When a lowered probe touches bottom, its line goes slack and can jump off the sheave. This part prevents that.

- Datum: the flat top of a plastic column, on the axis of the hanging line.
- The sheave's centre is 20 mm forward and 31 mm up. Its rim is 46 mm in diameter, and it is 12 mm wide.
- The line is 1.5 mm thick and leaves the sheave downward on its aft side.
- A nut on the datum axis reaches out to 9.3 mm.
- The roof aft of the nut is free, out to 38 mm.
- Only a slack line touches the part, so the load is slight.
- Salt air. Two parts are needed a year.

A line cannot leave its groove through a gap thinner than itself. So the keeper's tip stands 1.1 mm from the sheave's rim, against a line of 1.5 mm, close to where the line leaves.

A bent strip does this with one screw. It is laser-cut from 2 mm 5052-H32, which bends without cracking at an inside radius of 2 mm, and is then anodised. The strip is 14 mm wide, so it covers the whole 12 mm sheave.

The bend lies 16 mm aft of the line, clear of the nut. From there the 35 mm leg leans 20 degrees forward to reach the rim, while the 20 mm foot points aft. The screw hole is in the foot, 13 mm from the bend, where a driver comes straight down past the leg.

The gap hangs on the bend. One degree, a usual error in bending, moves the tip 0.6 mm, and a leg that leans 19 degrees leaves 1.7 mm, enough for the line to escape. So each strip is tried on the column before it is anodised, pushed aft as far as its screw lets it, and its bend is corrected until the gap at the rim is 0.8 to 1.3 mm. The screw has 0.3 mm of play in its hole, so when the strip is fitted again it can only stand closer, at 0.5 mm or more.

The 4.5 mm hole passes a 4.2 mm tapping screw into the plastic.

The model, in CadQuery:

```python
"""Line keeper. Stands closer to the sheave's rim than the line is thick, so that a slack line stays in its groove.
The origin is the bend's outer corner, on the column's top and 16 mm aft of the line; x points aft, z up."""

import math
import cadquery as cq


def tan(angle):
    return math.tan(math.radians(angle))


def cos(angle):
    return math.cos(math.radians(angle))


def sin(angle):
    return math.sin(math.radians(angle))


CLEAR = {2: 2.4, 3: 3.4, 4: 4.5, 5: 5.5, 6: 6.6, 8: 9}  # clearance holes
KEEPER_THICK = 2
KEEPER_WIDTH = 14
KEEPER_LEGS = (20, 35)
KEEPER_LEAN = -20
KEEPER_SCREW = (13, 0, KEEPER_THICK)


def angle_section(thick, leg_x, leg_y, lean=0):
    """A bent angle with its outer corner at the origin and an inside radius of one thickness; the second leg leans in by lean."""
    along, across = cq.Vector(sin(lean), cos(lean)), cq.Vector(cos(lean), -sin(lean)) * thick
    inner = (thick / cos(lean) + thick * tan(lean), thick)
    outer_end = along * leg_y
    inner_end = outer_end + across
    return (
        cq.Sketch()
        .polygon([
            (0, 0),
            (leg_x, 0),
            (leg_x, thick),
            inner,
            (inner_end.x, inner_end.y),
            (outer_end.x, outer_end.y),
            (0, 0),
        ])
        .vertices(cq.selectors.NearestToPointSelector((*inner, 0)))
        .fillet(thick)
        .reset()
        .vertices(cq.selectors.NearestToPointSelector((0, 0, 0)))
        .fillet(2 * thick)
        .reset()
    )


part = (
    cq.Workplane("XZ")
    .placeSketch(angle_section(KEEPER_THICK, *KEEPER_LEGS, KEEPER_LEAN))
    .extrude(KEEPER_WIDTH / 2, both=True)
    .copyWorkplane(cq.Workplane("XY", origin=KEEPER_SCREW))
    .hole(CLEAR[4])
)

result = part
```
